This part guides one horizontal axis of a piezo nanopositioning stage: 30 µm toward -y. Datum: centre of the underside, z up.

- Drive: ceramic stack, 5 x 5 mm, 36 µm free, 16 N/µm with its ball contact, axis at z = 8. With end pieces it is 42.6 mm long, with an R2.5 back and a Ø2.38 ball in front. An M3 x 6 set screw, turned from -y, compresses it to 300 N.
- Below: M3 cap screws on a 50 mm square, keyed from above; or four M3-tapped pads, 8 x 5.6, on 32 x 14, tops at z = 0.5.
- Above: a module at z = 16 with 0.5 deep recesses, 19.64 wide and 40.04 overall in y; M3 screws on 14 x 32.
- Cover: 54 square, 2 thick, M2 screws on 34 x 42.
- Wiring: M5 glands in the -x face at y = ±5, z = 6; board screw M2 at x = -22.5.

It carries 30 N down, 10 N up and 5 N sideways, in dry air at -20 to 80 °C. We need 600 a year.

Nanometre travel without play calls for frame, leaves and carriage in one piece. I mill it from 7075 plate, anodise it with its threads masked for earthing, and wire-cut the slots last, so the leaf flanks stay bare.

Eight leaves, 14 x 12.5 x 0.8 mm, guide the carriage and preload the stack. At 300 N each takes 37.5 N, and its root sees 37.5 x 7 / (12.5 x 0.8² / 6) = 197 MPa, against about 500 yield. The 0.45 mm slot ahead of the carriage's nose stops an overload before the leaves yield.

One 5.2 mm groove lines up the foot in the frame with the seat in the carriage. Between them an 8 mm trough keeps metal off the ceramic. The set screw's thread runs through frame and nose in one line.

The carriage's underside is sunk 0.5 mm to clear what lies below. Its four pads rise to z = 16.5, and their outer walls fit the upper module's recesses with 0.02 mm of play a side. Side-open T-slots under Ø6 key holes take the base screws.

CAD program (build123d, mm):

```python
"""Flexure body."""

from itertools import pairwise
from build123d import *

SIDE = 60
MODULE_H = 16
GAP = 0.5  # between what moves and what stands
CORNER_BREAK, EDGE_BREAK = 0.5, 0.2
POCKET_R = 2.5  # corners of milled pockets
MOUNT_PITCH, KEY_HOLE_D = 50, 6  # T-slots for ISO 4762 M3 screws
TEE_W, TEE_H, TEE_Z, STEM_W = 7.8, 3.2, 8, 3.5  # head slot's width, height and mid-height above the underside; stem's width
PITCH = {2: 0.4, 2.5: 0.45, 3: 0.5, 5: 0.8}
CLEAR = {2: 2.4, 2.5: 2.9, 3: 3.4}
FRAME_H = MODULE_H - GAP
AXIS_Z, PRELOAD_M, SIDE_HOLE_D = 8, 3, 3.5  # height of the stack's axis, set screw's thread, its countersink's diameter
LEAF_L, LEAF_T, LEAF_Y, LEAF_LOW, LEAF_TOP = 14, 0.8, 15, GAP, 13
CARRIAGE_W, NOSE_Y, WALL_Y, SLOT_W = 20, -25, 21.4, 1.2
STOP_GAP = 0.45  # the nose meets the frame before the leaves yield
TROUGH_W, TROUGH_Y, TROUGH_Z = 8, -16, 4  # room round the ceramic
CRADLE_Y, CRADLE_PLAY = -20.2, 0.1  # one groove lines up the stack's foot in the frame and its seat in the carriage
CHANNEL_W, CHANNEL_Z = 8, 7  # way of the leads
RELIEF_W, RELIEF_BAND = 50, 7  # sunk faces that free the leaves
SPINE_L, SPINE_ABOVE, SPINE_BELOW = 53, 29, 24  # and the carriage
JOIN_M, JOIN_PITCH, JOIN_THREAD, JOIN_WELL_D = 3, (14, 32), 7.5, 6  # screws between modules
PAD_W, PAD_L, PAD_TOP = 5.6, 8, MODULE_H + LEAF_LOW
REGISTER_PLAY = 0.02  # the pads enter the next module's underside and square it to 1 mrad
DUST_SIDE = 55
DUST_T = 2
DUST_CORNER = 11
DUST_M, DUST_PITCH, DUST_THREAD = 2, (34, 42), 5.5
FLOOR, BAY_X, BAY_L, BAY_W, BAY_R = 3, -26, 13.5, 21, 5
BOARD_X = -22.5
BOARD_M = 2
GLAND_M = 5
GLAND_PITCH = 10
GLAND_Z = 6
BAY_WALL = SIDE / 2 + BAY_X
LONG_STACK = (5, 36)
FOOT_Y = 21
FOOT_T = 2.8
CRADLE_Z = AXIS_Z - LONG_STACK[0] / 2 - CRADLE_PLAY
UP = (Align.CENTER, Align.CENTER, Align.MIN)


def level(z):
    return Plane.XY.offset(z)


def drill_depth(m, thread):
    return thread + 3 * PITCH[m]


def blind_thread(m, thread):
    Hole(m / 2, thread)
    Hole((m - PITCH[m]) / 2, drill_depth(m, thread))


def square_outline(side):
    with BuildSketch() as outline:
        Rectangle(side, side)
        chamfer(outline.vertices(), CORNER_BREAK)
    return outline.sketch


def module_block(height, broken):
    """The square block of a module, with its edges broken at the heights given."""
    with BuildPart() as block:
        extrude(square_outline(SIDE), height)
        chamfer([e for e in block.edges() if round(e.center().Z, 3) in broken], EDGE_BREAK)
    return block.part


def mounting_slots(height):
    """Four T-slots, open to the side and the underside, each under a hole for the key."""
    reach = SIDE - MOUNT_PITCH
    with BuildPart() as slots:
        with BuildSketch():
            with GridLocations(MOUNT_PITCH, SIDE, 2, 2):
                SlotCenterToCenter(reach, STEM_W, rotation=90)
        extrude(amount=TEE_Z)
        with BuildSketch(Plane.XZ.offset(SIDE / 2), Plane.XZ.offset(-SIDE / 2)):
            with Locations((0, TEE_Z)), GridLocations(MOUNT_PITCH, 0, 2, 1):
                SlotOverall(TEE_W, TEE_H)
        extrude(amount=reach / 2, both=True)
        with Locations(level(TEE_Z - TEE_H / 2)), GridLocations(MOUNT_PITCH, MOUNT_PITCH, 2, 2):
            Cylinder(KEY_HOLE_D / 2, height, align=UP)
    return slots.part


def bay_outline():
    with BuildSketch() as outline:
        with Locations((BAY_X + BAY_L / 2, 0)):
            Rectangle(BAY_L, BAY_W)
        fillet(outline.vertices().group_by(Axis.X)[0], BAY_R)
        fillet(outline.vertices().group_by(Axis.X)[-1], POCKET_R)
    return outline.sketch


def bay_threads():
    """Threads for the two cable glands and the board's earthing screw."""
    with BuildPart() as threads:
        with BuildSketch(Plane.YZ.offset(-SIDE / 2)):
            with Locations((0, GLAND_Z)), GridLocations(GLAND_PITCH, 0, 2, 1):
                Circle(GLAND_M / 2)
        extrude(amount=BAY_WALL + BAY_R)
        with Locations((BOARD_X, 0)):
            Cylinder(BOARD_M / 2, FLOOR, align=UP)
    return threads.part


def dust_outline(play=0):
    with BuildSketch() as outline:
        Rectangle(DUST_SIDE - 2 * play, DUST_SIDE - 2 * play)
        chamfer(outline.vertices(), DUST_CORNER)
        fillet(outline.vertices(), 2 * POCKET_R)
    return outline.sketch


def pad_outlines(play=0):
    with BuildSketch() as outlines:
        with GridLocations(*JOIN_PITCH, 2, 2):
            RectangleRounded(PAD_W + 2 * play, PAD_L + 2 * play, POCKET_R + play)
    return outlines.sketch


def register_outlines():
    """Two recesses whose outer walls fit round the four pads of the module below."""
    with BuildSketch() as outlines:
        with GridLocations(0, JOIN_PITCH[1] - GAP, 1, 2):
            RectangleRounded(JOIN_PITCH[0] + PAD_W + 2 * REGISTER_PLAY, PAD_L + GAP + 2 * REGISTER_PLAY, POCKET_R)
    return outlines.sketch


def relief_outline(below):
    """Carriage and leaves; on the underside also the register, between the leaves."""
    with BuildSketch() as outline:
        RectangleRounded(SPINE_BELOW if below else SPINE_ABOVE, SPINE_L, POCKET_R)
        if below:
            with GridLocations(0, 2 * LEAF_Y, 1, 2):
                RectangleRounded(RELIEF_W, RELIEF_BAND, POCKET_R)
            add(register_outlines(), rotation=90)
        else:
            RectangleRounded(RELIEF_W, 2 * LEAF_Y + RELIEF_BAND, POCKET_R)
    return outline.sketch


def trough_outline():
    with BuildSketch() as outline:
        with Locations((0, TROUGH_Y)):
            RectangleRounded(TROUGH_W, FOOT_Y - TROUGH_Y, POCKET_R, align=(Align.CENTER, Align.MIN))
    return outline.sketch


def cradle_outline():
    with BuildSketch() as outline:
        with Locations((0, (FOOT_Y + FOOT_T + CRADLE_Y) / 2)):
            SlotOverall(FOOT_Y + FOOT_T - CRADLE_Y, LONG_STACK[0] + 2 * CRADLE_PLAY, rotation=90)
    return outline.sketch


def slot_paths():
    """Centre lines and widths of the wire-cut slots that leave a pair of leaves at each corner of the carriage."""
    inner, outer = (CARRIAGE_W + SLOT_W) / 2, (CARRIAGE_W - SLOT_W) / 2 + LEAF_L
    near, far = LEAF_Y - LEAF_T - SLOT_W, LEAF_Y + LEAF_T + SLOT_W
    nose, tail = NOSE_Y - STOP_GAP / 2, WALL_Y - SLOT_W / 2
    sides = [[(s * outer, -near), (s * inner, -near), (s * inner, near), (s * outer, near)] for s in (-1, 1)]
    middles = [[(s * outer, y), (s * inner, y)] for s in (-1, 1) for y in (-LEAF_Y, LEAF_Y)]
    fronts = [[(s * outer, -far), (s * inner, -far), (s * inner, nose)] for s in (-1, 1)]
    rear = [(-outer, far), (-inner, far), (-inner, tail), (inner, tail), (inner, far), (outer, far)]
    return [(path, SLOT_W) for path in (*sides, *middles, *fronts, rear)] + [([(-inner, nose), (inner, nose)], STOP_GAP)]


with BuildPart() as body:
    add(module_block(FRAME_H, (0, FRAME_H)))
    add(mounting_slots(FRAME_H), mode=Mode.SUBTRACT)
    for outline, floor in ((dust_outline(), FRAME_H - DUST_T), (relief_outline(below=False), LEAF_TOP),
                           (cradle_outline(), CRADLE_Z), (trough_outline(), TROUGH_Z), (bay_outline(), FLOOR)):
        with BuildSketch(level(floor)):
            add(outline)
        extrude(amount=MODULE_H, mode=Mode.SUBTRACT)
    with Locations((BAY_X / 2, 0, CHANNEL_Z)):
        Box(-BAY_X, CHANNEL_W, MODULE_H, align=UP, mode=Mode.SUBTRACT)
    with BuildSketch():
        add(relief_outline(below=True))
    extrude(amount=LEAF_LOW, mode=Mode.SUBTRACT)
    with BuildSketch(level(LEAF_TOP)):  # pads that carry the next module
        add(pad_outlines())
    extrude(amount=PAD_TOP - LEAF_TOP)
    with Locations(level(PAD_TOP)), GridLocations(*JOIN_PITCH, 2, 2):
        blind_thread(JOIN_M, JOIN_THREAD)
    with Locations(level(LEAF_TOP)), GridLocations(*JOIN_PITCH[::-1], 2, 2):
        CounterBoreHole(CLEAR[JOIN_M] / 2, JOIN_WELL_D / 2, LEAF_TOP - FLOOR)
    with Locations(level(FRAME_H - DUST_T)), GridLocations(*DUST_PITCH, 2, 2):
        blind_thread(DUST_M, DUST_THREAD)
    add(bay_threads(), mode=Mode.SUBTRACT)
    with Locations(Plane.XZ.offset(SIDE / 2)), Locations((0, AXIS_Z)):  # one thread through frame and nose
        CounterSinkHole(PRELOAD_M / 2, SIDE_HOLE_D / 2, SIDE / 2, 90)
    with BuildSketch():  # flexure slots
        for path, width in slot_paths():
            for a, b in pairwise(path):
                SlotCenterPoint((Vector(a) + Vector(b)) / 2, b, width)
    extrude(amount=MODULE_H, mode=Mode.SUBTRACT)

result = body.part
```
